- Main cold-water outlet of a chiller: it leads the supply pipe through the cabinet's end panel to a screwed-in clamp ferrule.
- All depths count from the panel's outer face.
- Inside: a stainless pipe, 33.7 × 2 mm, ends 32 mm behind it on the same axis and is joined for good.
- Outside: the ferrule has an R1 taper thread, of which 14 mm is screwed in. Its inner end then lies 2 mm behind the face.
- The panel has a 41 mm hole. A flange with a 40.2 mm bore, joined to the socket for good, lies from 2.5 to 7.5 mm behind the face and carries the socket.
- Water at 10 to 25 °C, 66 L/min, laid out for 10 bar.
- A 200 N side pull on a load connection, 320 mm in front of the face, bends the socket with up to 64 N m.
- 600 a year.

The socket joins a welded pipe to a ferrule that can be unscrewed, and it passes the pull of the hoses to the flange. I turn it from hollow bar in stainless 304, which welds to the pipe and bears the water.

The inner end is plain, 33.7 mm outside like the pipe, for a butt weld. No thread is left there to leak inside the cabinet. The bore is 27.3 mm, where 66 L/min runs at 1.9 m/s.

The outer end is a 40 mm collar, 24 mm long, with 15 mm of Rp1 thread and a 4 mm relief behind it. The thread is 33.2 mm wide, almost as wide as the pipe. It therefore has to end inside the collar, and 5 mm of solid shoulder remains behind it.

The collar's wall over the thread is 3.4 mm. Its section modulus is about 3,280 mm³, so 64 N m gives 20 MPa. Pressure adds 1 × 33.2 / (2 × 3.4) = 5 MPa.

The part in OpenSCAD (millimetres):

```openscad
// Outlet socket.

$fn = 96;

G1 = 33.249;
SOCKET_D = 40;
SOCKET_OUT = 12;
THREAD_RELIEF = 4;
PIPE_D = 33.7;  // 1 inch pipe, ISO 1127
PIPE_BORE = 27.3;
ENGAGE = 14;
SOCKET_IN = 32;

// A profile of [diameter, z] corners, revolved about z.
module turn(corners) {
    rotate_extrude()
        polygon([for (c = corners) [c[0] / 2, c[1]]]);
}

deep = SOCKET_OUT - ENGAGE - 1 - THREAD_RELIEF;

turn([
    [PIPE_BORE, -SOCKET_IN],
    [PIPE_D, -SOCKET_IN],
    [PIPE_D, -12],
    [SOCKET_D, -12],
    [SOCKET_D, SOCKET_OUT - 1],
    [SOCKET_D - 2, SOCKET_OUT],
    [G1, SOCKET_OUT],
    [G1, deep],
    [PIPE_BORE, deep]
]);
```
